This part closes the underside, bow and stern of a tracked robot's watertight hull; 100 are needed a year. Measure y forward from the stern's outer face, z up from the floor and x from the middle. It fits between two stainless side plates 490 mm apart. The hull is 865 mm long with its underside at z 113, and rim bars close it at z 284 at the bow and 305.6 at the stern. The tracks must meet a 120 mm step before the hull does: their tread turns at 112.5 mm radius round y 785, z 204. The floor carries a 30 kg battery. The stern takes two towing bosses with 16 mm spigots at x ±230, z 185, pulled with 1.2 kN each, and a 124 mm round dish at x 96, z 236. Two 30 mm sensors look out of the bow at x ±65, z 225. It stands in dirty fire water.

Fire water and weld seams decide the material: 304 sheet, 4 mm thick, painted after the hull is welded. Laser cutting and folding make floor, bow and stern in one piece, just under 1.2 m long when flat, so no seam crosses the underside. Three bends do it, each with a 6 mm inside radius.

The bow can't be square. At 120 mm height the tread reaches y 860, and a square bow at 865 would hit the step first. A 50 × 50 mm sloped edge puts the sheet at y 822 there, 38 mm behind the tread.

All openings are cut in the flat. The towing and sensor holes have 0.3 mm of play, and the dish's hole is cut at 124 mm for its weld. The towing holes are centred 15 mm from the side plates, so the pull soon passes into those rather than bending the stern.

The part in FreeCAD (millimetres):

```python
"""Belly."""

import math
import FreeCAD as App
import Part
from FreeCAD import Vector

SLIP = 0.3  # play of a laser-cut hole on the spigot that it takes
HULL_W, HULL_L, BELLY_Z, BOW_CHINE = 500, 865, 113, 50
SIDE_T = 5
BELLY_T = 4
DECK_T = 4
RIM_T = 6
DECK_Z, FOREDECK_Z = 390, 298
DECK_LINE = [(-4, 319), (262, DECK_Z), (560, DECK_Z), (665, FOREDECK_Z), (HULL_L, FOREDECK_Z)]
RIM_SPACER = (12, 6.4, 4)
RIM_TOP = DECK_T + RIM_SPACER[2]
RIM_DROP = RIM_TOP + RIM_T
ROOM_W = HULL_W - 2 * SIDE_T
TOW_EYES = [(s * 230, 185) for s in (-1, 1)]
TOW_BOSS = [(16, BELLY_T), (24, 20)]
DISH_AT = (96, 236)
DISH_RIM = 124
SONARS = [(s * 65, 225) for s in (-1, 1)]
Y = Vector(0, 1, 0)
Z = Vector(0, 0, 1)


def outline(corners):
    """A face through corners (x, y) or (x, y, radius)."""
    edges, spans = [], []
    for before, corner, after in zip(corners[-1:] + corners[:-1], corners, corners[1:] + corners[:1]):
        p = Vector(corner[0], corner[1], 0)
        if len(corner) == 2:
            spans.append((p, p))
            continue
        a = (Vector(before[0], before[1], 0) - p).normalize()
        b = (Vector(after[0], after[1], 0) - p).normalize()
        half = math.acos(a.dot(b)) / 2
        reach = corner[2] / math.tan(half)
        start, end = p + a * reach, p + b * reach
        middle = p + (a + b).normalize() * (corner[2] * (1 / math.sin(half) - 1))
        spans.append((start, end))
        edges.append(Part.Arc(start, middle, end).toShape())
    for a, b in zip(spans, spans[1:] + spans[:1]):
        if (a[1] - b[0]).Length > 1e-6:
            edges.append(Part.LineSegment(a[1], b[0]).toShape())
    return Part.Face(Part.Wire(Part.sortEdges(edges)[0]))


def parallel(line, gap, radius, about):
    """Corners that run `gap` to the right of a line whose bends have `radius` at the distance `about`."""
    points = [Vector(x, y, 0) for x, y in line]
    ways = [(b - a).normalize() for a, b in zip(points, points[1:])]
    corners = []
    for i, point in enumerate(points):
        a, b = ways[max(i - 1, 0)], ways[min(i, len(ways) - 1)]
        p = point + (a + b).cross(Z) * (gap / (1 + a.dot(b)))
        if i in (0, len(points) - 1):
            corners.append((p.x, p.y))
        else:
            corners.append((p.x, p.y, radius + math.copysign(1, a.cross(b).z) * (gap - about)))
    return corners


def folded(line, t):
    """The section of a sheet that lies to the right of a line."""
    radius = 1.5 * t + t / 2
    return outline(parallel(line, 0, radius, t / 2) + parallel(line, t, radius, t / 2)[::-1])


def drill(shape, places, d, depth, way):
    """Holes along `way` from each place."""
    return shape.cut([Part.makeCylinder(d / 2, depth, place, way) for place in places])


rear_top = DECK_LINE[0][1] - RIM_DROP + 0.6
line = [(HULL_L, FOREDECK_Z - RIM_DROP), (HULL_L, BELLY_Z + BOW_CHINE), (HULL_L - BOW_CHINE, BELLY_Z), (0, BELLY_Z), (0, rear_top)]

# the section's x runs along Y, its y along Z
section = folded(line, BELLY_T)
section.Placement = App.Placement(Vector(-ROOM_W / 2, 0, 0), App.Rotation(Vector(1, 1, 1), 120))
belly = section.extrude(Vector(ROOM_W, 0, 0))
belly = drill(belly, [Vector(DISH_AT[0], 0, DISH_AT[1])], DISH_RIM, BELLY_T, Y)
belly = drill(belly, [Vector(x, 0, z) for x, z in TOW_EYES], TOW_BOSS[0][0] + SLIP, BELLY_T, Y)
belly = drill(belly, [Vector(x, HULL_L, z) for x, z in SONARS], 30 + SLIP, BELLY_T, -Y)

result = belly
Part.show(result)
```
